An air cylinder in a bag gripper swings a few degrees as it works, and needs a pivot mount on the cross member below it. There are two per gripper, 400 a year.

Datum is the middle of the cross member's top face, which is 45 mm wide and has two M6 threads, 22 mm to either side along its length. The cylinder's pivot axis is parallel to that length, 82 mm above the datum and 54 mm toward the gripper's middle. The cylinder is 74 mm wide at the pivot. On each side a shoulder screw, 10 mm across with an 8 mm long shoulder, goes into it from outside. Rails stand 112 mm to either side of the datum. The cylinder pushes the mount up with 935 N and pulls it down with 840 N, once each per bag. Both act along its axis, whose top leans up to 9.5° away from the gripper's middle.

The cylinder is held from both sides, so the mount is a U of 6 mm S355: one laser-cut blank with two bends. The ears are 75 mm apart inside, 0.5 mm clear of the cylinder on each side. At 6 mm they also leave the 8 mm shoulders some end play, so the screws can be tight while the cylinder swings.

The pivot overhangs the screws by 54 mm. I make the base 42 mm wide, nearly as wide as the member below. Its far edge then props it. At the full lean the push is 922 N upward and 155 N outward, 82 mm up: (922 × 75 + 155 × 82) / 21 = 3.9 kN, or 1.95 kN on each M6 screw, which is well within its preload. At worst each 1.95 kN bends the base over the 18.5 mm between screw and ear: 36 N m, about 170 MPa.

The ears lean from the base toward the pivot. Both pivot holes are reamed in line after bending, since two bends would never bring holes cut in the flat to one axis. The inner bend radius is 10 mm. The bends begin only 2.2 mm from the edges of the two screw holes and would pull them out of round, so these are drilled after bending too.

The model, in build123d:

```python
"""Cylinder yoke."""

import math
from typing import NamedTuple
from build123d import *

UP = (0, 0, 1)
PITCH = {4: 0.7, 6: 1, 8: 1.25, 10: 1.5, 12: 1.75, 14: 1.5, 16: 2, 20: 2.5}  # M14 is a fine thread
CLEAR = {4: 4.5, 6: 6.6, 8: 9, 10: 11, 12: 13.5, 16: 17.5, 20: 22}
TAP_DRILL = {4: 3.3, 6: 5, 8: 6.8, 10: 8.5, 12: 10.2, 14: 12.5, 16: 14, 20: 17.5}


def outline(corners):
    """A face through corners (x, y) or (x, y, radius)."""
    if sum(a[0] * b[1] - a[1] * b[0] for a, b in zip(corners, [*corners[1:], corners[0]])) < 0:
        corners = corners[::-1]
    points, ends, arcs = [Vector(c[0], c[1]) for c in corners], [], []
    for k, corner in enumerate(corners):
        p, radius = points[k], corner[2] if len(corner) > 2 else 0
        a, b = (points[k - 1] - p).normalized(), (points[(k + 1) % len(points)] - p).normalized()
        half = math.acos(a.dot(b)) / 2
        reach = radius / math.tan(half)
        ends.append((p + a * reach, p + b * reach))
        crown = p + (a + b).normalized() * (radius / math.sin(half) - radius)
        arcs.append([Edge.make_three_point_arc(ends[k][0], crown, ends[k][1])] if radius else [])
    return Face(Wire([e for k in range(len(points)) for e in (Edge.make_line(ends[k - 1][1], ends[k][0]), *arcs[k])]))


def between(xs, ys, radius):
    """A rounded rectangle between two x and two y."""
    return outline([(xs[i], ys[k], radius) for i, k in ((0, 0), (1, 0), (1, 1), (0, 1))])


def slab(face, low, high, edge=0, plane=Plane.XY):
    """The face drawn out from low to high, its two rims rounded."""
    with BuildPart() as part:
        extrude(Pos(0, 0, low) * face, high - low, dir=UP)
        if edge:
            rims = part.faces().filter_by(Plane.XY)
            fillet([e for f in rims for e in f.edges()], edge)
    return plane.location * part.part.solid()


def turned(profile, centre=(0, 0), plane=Plane.XY):
    """A closed profile of (radius, z) or (radius, z, fillet), revolved about z."""
    return plane.location * Pos(*centre) * Solid.revolve(Plane.XZ.location * outline(profile), 360, Axis.Z)


class Holes(NamedTuple):
    """Holes from the mouths `at` along `way`. kind: plain, ream, tap (blind; depth is the thread's) or tap through."""
    at: list
    way: tuple
    d: float
    depth: float
    kind: str = "plain"
    counterbore: tuple = ()
    countersink: float = 0

    @property
    def drilled(self):
        return self.depth + 3 * PITCH[self.d] if self.kind == "tap" else self.depth

    def cutters(self):
        r, steps = self.d / 2, []
        if self.counterbore:
            steps = [(self.counterbore[0] / 2, 0), (self.counterbore[0] / 2, self.counterbore[1]), (r, self.counterbore[1])]
        elif self.countersink:
            steps = [(self.countersink / 2, 0), (r, self.countersink / 2 - r)]
        foot = [(TAP_DRILL[self.d] / 2, self.depth), (TAP_DRILL[self.d] / 2, self.drilled)] if self.kind == "tap" else []
        tool = turned([(0, 0), *(steps or [(r, 0)]), (r, self.depth), *foot, (0, self.drilled)])
        return [Plane(p, z_dir=self.way).location * tool for p in self.at]

    def seats(self, grip=0):
        """Where screws stand that go into these holes through a grip."""
        return [Plane(Vector(p) - Vector(self.way) * grip, z_dir=-Vector(self.way)).location for p in self.at]


def cuts(*features):
    return [tool for feature in features for tool in feature.cutters()]


RAIL_Z = -217
RAIL_H = 80
RAIL_BOTTOM = RAIL_Z - RAIL_H / 2
CROSS_Y = 302
TRUNNION_Y = 248
TRUNNION_Z = -175
TRUNNION_D = 10
CYLINDER_FLAT = 37
YOKE_T = 6
YOKE_R = 10
YOKE_PITCH = 44
YOKE_HALF = CYLINDER_FLAT + 0.5
YOKE_EYE = (CROSS_Y - TRUNNION_Y, TRUNNION_Z - RAIL_BOTTOM)
YOKE_EAR = [(-21, YOKE_T + YOKE_R), (21, YOKE_T + YOKE_R), (21, 28, 8), (YOKE_EYE[0] + 22, YOKE_EYE[1] - 2, 14), (YOKE_EYE[0] - 4, YOKE_EYE[1] + 22, 14),
            (-21, 40, 20)]
YOKE_HOLES = [Holes([(-YOKE_HALF - YOKE_T, *YOKE_EYE)], (1, 0, 0), TRUNNION_D, 2 * (YOKE_HALF + YOKE_T), "ream"),
              Holes([(s * YOKE_PITCH / 2, 0, 0) for s in (-1, 1)], UP, CLEAR[6], YOKE_T)]

outer = YOKE_HALF + YOKE_T
with BuildPart() as part:
    with BuildSketch(Plane.XZ):
        add(between((-outer, outer), (0, 40), YOKE_T + YOKE_R))
        add(between((-YOKE_HALF, YOKE_HALF), (YOKE_T, 40), YOKE_R), mode=Mode.SUBTRACT)
        add(between((-outer, outer), (YOKE_T + YOKE_R, 40), 0), mode=Mode.SUBTRACT)
    extrude(amount=YOKE_EAR[1][0], both=True)
    for x in (-outer, YOKE_HALF):
        add(slab(outline(YOKE_EAR), x, x + YOKE_T, plane=Plane.YZ))
    add(cuts(*YOKE_HOLES), mode=Mode.SUBTRACT)

result = part.part
```
